The first two stages of the pump each need a round shell that encloses the impeller and sets the distance to the next stage, so 40,000 a year. Measure from the rear face of the stage plate that closes its front. The next plate is 17 mm behind. The 86 mm impeller's front disc starts at 4 mm, and its 33.6 mm neck reaches forward into the plate's hole. Round the neck lies a loose ring, 43 mm across and 1.5 mm thick, which must be caged against the plate yet shift 0.5 mm sideways. Behind the impeller is an 88 mm partition, and the water turns round its rim. The plate has a 1.5 mm air vent 46 mm above the axis. Delivered water flows outside the shell, within a 122 mm casing, at up to 2.6 bar more than inside. The stack is pressed together with up to 4.2 kN. It all runs in cold drinking water.

The shell is a cup of 0.8 mm 304 sheet, deep drawn and spot welded to its plate. Its 104 mm diameter shares out the room: 7.2 mm inside for the water to turn round the partition, and 9 mm outside for the delivered water. The thin wall is enough. The end load gives 4,200/259 = 16 MPa and the outside pressure 0.26 x 52/0.8 = 17 MPa.

The middle of the floor is embossed 1.8 mm inward, which cages the loose ring with 0.3 mm of end play. Its sloping side leaves the ring about 0.5 mm of float. The embossing still clears the impeller by about 1 mm, and so does its 35.6 mm hole round the neck.

The rim is ground to 17 mm after drawing, because this length sets the stage's place over its impeller. Bends have an inner radius of 1.6 mm, two thicknesses, for drawing. A 3 mm hole keeps the plate's vent open.

The model, in build123d:

```python
"""Chamber."""

from build123d import *

STAGE_PITCH = 18
PLATE_T, CUP_T, CUP_R, CUP_BEND, EYE_HOLE, NECK_POCKET = 1, 0.8, 52, 1.6, 35.6, 1.8
VENT_R = 46
VENT_CLEAR = 3
NECK_D = 43


def drawn(path, thickness, radii):
    """A round pressing: the (radius, z) corners of its middle line, and the inner radius of each bend."""
    with BuildPart() as part:
        with BuildSketch(Plane.XZ):
            with BuildLine():
                FilletPolyline(path, radius=[r + thickness / 2 for r in radii])
            trace(line_width=thickness)
        revolve(axis=Axis.Z)
    return part.part


def chamber(length):
    """A cup whose bottom is embossed to cage the neck ring, which floats 0.5 each way."""
    mid, wall = CUP_T / 2, CUP_R - CUP_T / 2
    return [(0, NECK_POCKET + mid), (NECK_D / 2, NECK_POCKET + mid), (NECK_D / 2 + 3.5, mid), (wall, mid), (wall, length)], CUP_T, [CUP_BEND] * 3


CHAMBER = chamber(STAGE_PITCH - PLATE_T)
form = CHAMBER
hole = EYE_HOLE

with BuildPart() as part:
    add(drawn(*form))
    Hole(hole / 2)
    with Locations((0, VENT_R)):
        Hole(VENT_CLEAR / 2)

result = part.part
```
